A six-rotor drone needs an outer body against rain and dust; a metal frame inside takes the flight loads. From the underside's centre, x forward, z up: six bonded 49.7 mm sockets, at 30° and every 60°, lie 8 to 68 mm inboard of radius 303, z 58.5, rising 6° outward, each with M3 screws on top at 35 mm and, 40° to the left, at 35 and 28.5 mm. At 270° a lead leaves upward at 60 mm and a 6.35 mm jack downward at 49 mm. The frame enters from below, 313 mm across flats with 67 mm lobes to radius 172, over a 360 mm plate with twelve M3 at radius 171, from 15°. A 292 mm deck enters from above; the 360 mm lid's seal, 338 to 350 mm, presses 130 N at z 114, with 65 N at the latch. Hinge (x 181, z 104) and latch (x -183, z 93) take M3 at y ±12; a 12 mm lamp stem enters at x 190, z 16. Fifty yearly.

Since the frame takes the flight loads, this is a fairing, and I can choose the process for its shape: a hollow body with six stubs. Fifty a year will not repay an injection mould, so I rotomould it in PA6 with a 2.5 mm wall.

The flanks bulge to 380 mm across at z 40 and draw in toward the rim. The stubs flare into them with 36 mm blends, which avoids sharp corners where the wall would form thin. Each stub is 54 mm outside, and its mouth is drilled to 50 mm, which leaves 0.3 mm on the diameter for glue and a 2 mm wall.

The hatch is routed to 304 mm. It passes the 292 mm deck and leaves a rim under the seal. The floor opening is a hexagon 315 mm across flats with a 70 mm wide notch at each arm, so the frame passes with its lobes. Flats leaning 10° at front and rear seat the hinge and latch. The belly screws get rivet nuts in shallow seats.

CAD program (CadQuery, mm):

```python
"""Shell."""

import math
import cadquery as cq

ARM_COUNT, FIRST_ARM, DIHEDRAL = 6, 30, 6  # the rotors lean inward with their arms
ARM_ANGLES = [FIRST_ARM + k * 360 / ARM_COUNT for k in range(ARM_COUNT)]
COLLAR_R, COLLAR_H = 303, 58.5  # the point on each arm's axis that its stub is measured from: from the centre, above the shell's underside
MAST_ARM = 4  # the right-hand stub carries the mast and the telemetry whip
CLEAR = {3: 3.4, 4: 4.5}  # clearance holes
PIN_HOLE = 3.1  # for a 3 mm pin or screw that sets an angle
SHELL_WALL = 2.5
WAIST_R, WAIST_H, FLANK_R, RIM_H = 190, 40, 290, 114
BELLY_EDGE, RIM_EDGE, STUB_BLEND, FLARE_BLEND = 10, 4, 36, 50
STUB_D, STUB_END = 54, -8  # diameter, and end along the arm from the point at COLLAR_R
STUB_BORE = 50
STUB_FLARE = [(-160, 50, -12), (-64, STUB_D / 2, 0)]  # along the arm, radius, drop
STUB_PIN_X, WHIP_X, MAST_X = -35, -49, -60
SMA_HOLE = 6.5
MAST_LEAD_HOLE = 6
HATCH_R = 152
FLOOR_FLAT, FLOOR_NOTCH_R, FLOOR_NOTCH_W = 157.5, 175, 70  # the core goes in from below, through a hexagon with a notch at each arm
RIVET_NUT = (5, 8.2)
RIVET_NUT_HEAD = (8, 0.8)
RIVET_NUT_SEAT = 8.5
FACET_X, FACET_H, SKIRT_LEAN = 178.8, 115, 10  # flats for the hinge and the latch
LAMP_H, LAMP_HOLE = 16, 12
HINGE_HOLES = (11.3, 12)
LATCH_X = -8.2
LATCH_HOLE_X = -14
BELLY_SCREW_R = 171
BELLY_SCREWS = 12
PAWL_ANGLE = -40
PAWL_SCREW_X = (-35, -28.5)
SOCKET_END = -68
MAST_RAKE = 15
FLIP = cq.Location((0, 0, 0), (180, 0, 0))
AXIAL = cq.Location((0, 0, 0), (0, 90, 0))  # turns a hole's z axis outward along x, its +x downward


def ring_of(r, count, start=0.0):
    return [(r * math.cos(a), r * math.sin(a)) for a in (math.radians(start + 360 * k / count) for k in range(count))]


def bore(places, d, depth, back=0.0):
    """A hole at each place, along its -z, begun `back` above it."""
    hole = cq.Workplane("XY", origin=(0, 0, back)).circle(d / 2).extrude(-(depth + back)).val()
    return cq.Workplane("XY").newObject([hole.moved(place) for place in places])


STUBS = [
    cq.Location((0, 0, 0), (0, 0, angle)) * cq.Location((COLLAR_R, 0, COLLAR_H), (0, -DIHEDRAL, 0))
    for angle in ARM_ANGLES
]
HALF_TURN = cq.Location((0, 0, 0), (0, 0, 180))
HINGE_FLAT = cq.Location((FACET_X, 0, FACET_H), (0, 90 - SKIRT_LEAN, 0))  # z out of the flat, x down it
LATCH_FLAT = HALF_TURN * HINGE_FLAT * HALF_TURN  # x up the flat
HINGE_HOLES_LOW = [HINGE_FLAT * cq.Location((HINGE_HOLES[0], side * HINGE_HOLES[1], 0)) for side in (1, -1)]
LATCH_BASE_HOLES = [LATCH_FLAT * cq.Location((LATCH_X + LATCH_HOLE_X, side * HINGE_HOLES[1], 0)) for side in (1, -1)]
STUB_PIN_HOLES = [stub * cq.Location((STUB_PIN_X, 0, STUB_D / 2)) for stub in STUBS]
PAWL_SEAT = cq.Location((0, 0, 0), (PAWL_ANGLE, 0, 0)) * cq.Location((0, 0, STUB_D / 2))  # on its stub
PAWL_HOLES = [PAWL_SEAT * cq.Location((x, 0, 0)) for x in PAWL_SCREW_X]
MAST_ROOT = cq.Location((MAST_X, 0, STUB_D / 2), (0, MAST_RAKE + DIHEDRAL, 0))  # on its stub
WHIP_HOLE = STUBS[MAST_ARM] * cq.Location((WHIP_X, 0, -STUB_D / 2)) * FLIP
LAMP_SEAT = cq.Location((WAIST_R - 0.3, 0, LAMP_H)) * AXIAL
BELLY_HOLES = [
    cq.Location((x, y, 0)) * FLIP for x, y in ring_of(BELLY_SCREW_R, BELLY_SCREWS, 180 / BELLY_SCREWS)
]


def behind_flats(inset):
    """All that lies outside the flats for the hinge and the latch."""
    block = cq.Workplane("XY", origin=(0, 0, -inset)).box(160, 90, 20, centered=(True, True, False)).val()
    return cq.Workplane("XY").newObject([block.moved(HINGE_FLAT), block.moved(LATCH_FLAT)])


def stub_skin(inset=0.0):
    sections = [
        cq.Wire.makeCircle(r - inset, cq.Vector(x, 0, drop), cq.Vector(1, 0, 0))
        for x, r, drop in [*STUB_FLARE, (STUB_END - inset, STUB_D / 2, 0)]
    ]
    return (
        cq.Workplane(obj=cq.Solid.makeLoft(sections, True))
        .edges()
        .filter(lambda e: abs(e.Center().x - STUB_FLARE[-1][0]) < 0.1)
        .fillet(FLARE_BLEND + inset)
    )


def shell_skin(inset=0.0):
    """The body with its six stubs as one solid, or with an inset the room inside it."""
    half_h = 130
    end_r = WAIST_R - FLANK_R + math.sqrt((FLANK_R - inset) ** 2 - half_h**2)
    stub = stub_skin(inset).val()
    stubs = cq.Workplane("XY").newObject([stub.moved(place) for place in STUBS])
    layer = cq.Workplane("XY", origin=(0, 0, inset)).box(
        800, 800, RIM_H - 2 * inset, centered=(True, True, False)
    )
    return (
        cq.Workplane("XZ")
        .moveTo(0, WAIST_H - half_h)
        .lineTo(end_r, WAIST_H - half_h)
        .threePointArc((WAIST_R - inset, WAIST_H), (end_r, WAIST_H + half_h))
        .lineTo(0, WAIST_H + half_h)
        .close()
        .revolve(360, (0, 0, 0), (0, 1, 0))
        .union(stubs)
        .edges()
        .filter(
            lambda e: e.IsClosed()
            and e.geomType() == "BSPLINE"
            and math.hypot(e.Center().x, e.Center().y) < WAIST_R + 5
        )
        .fillet(STUB_BLEND + inset)
        .intersect(layer)
        .faces("<Z")
        .edges()
        .fillet(BELLY_EDGE - inset)
        .faces(">Z")
        .edges()
        .fillet(RIM_EDGE - inset)
        .cut(behind_flats(inset))
    )


SHELL_DRILLING = [
    ([stub * cq.Location((STUB_END, 0, 0)) * AXIAL for stub in STUBS], STUB_BORE, STUB_END - SOCKET_END + 6),
    (BELLY_HOLES, RIVET_NUT[0], 6),
    (HINGE_HOLES_LOW + LATCH_BASE_HOLES, CLEAR[3], 6),
    (STUB_PIN_HOLES + [stub * place for stub in STUBS for place in PAWL_HOLES], PIN_HOLE, 6),
    ([STUBS[MAST_ARM] * MAST_ROOT], MAST_LEAD_HOLE, 9),
    ([WHIP_HOLE], SMA_HOLE, 7),
    ([LAMP_SEAT], LAMP_HOLE, 9),
]


def floor_opening(depth):
    return (
        cq.Workplane("XY")
        .polygon(ARM_COUNT, 2 * FLOOR_FLAT, circumscribed=True)
        .extrude(depth, both=True)
        .polarArray(FLOOR_FLAT, FIRST_ARM, 360, ARM_COUNT)
        .rect(FLOOR_NOTCH_W, FLOOR_NOTCH_W)
        .extrude(depth, both=True)
        .intersect(cq.Workplane("XY").circle(FLOOR_NOTCH_R).extrude(depth, both=True))
        .edges("|Z")
        .fillet(4)
    )


shell = (
    shell_skin()
    .cut(shell_skin(SHELL_WALL))
    .cut(cq.Workplane("XY", origin=(0, 0, RIM_H)).circle(HATCH_R).extrude(2 * SHELL_WALL, both=True))
    .cut(floor_opening(2 * SHELL_WALL))
)
for places, d, depth in SHELL_DRILLING:
    shell = shell.cut(bore(places, d, depth, back=2))
shell = shell.cut(bore(BELLY_HOLES, RIVET_NUT_SEAT, RIVET_NUT_HEAD[1]))

result = shell
```
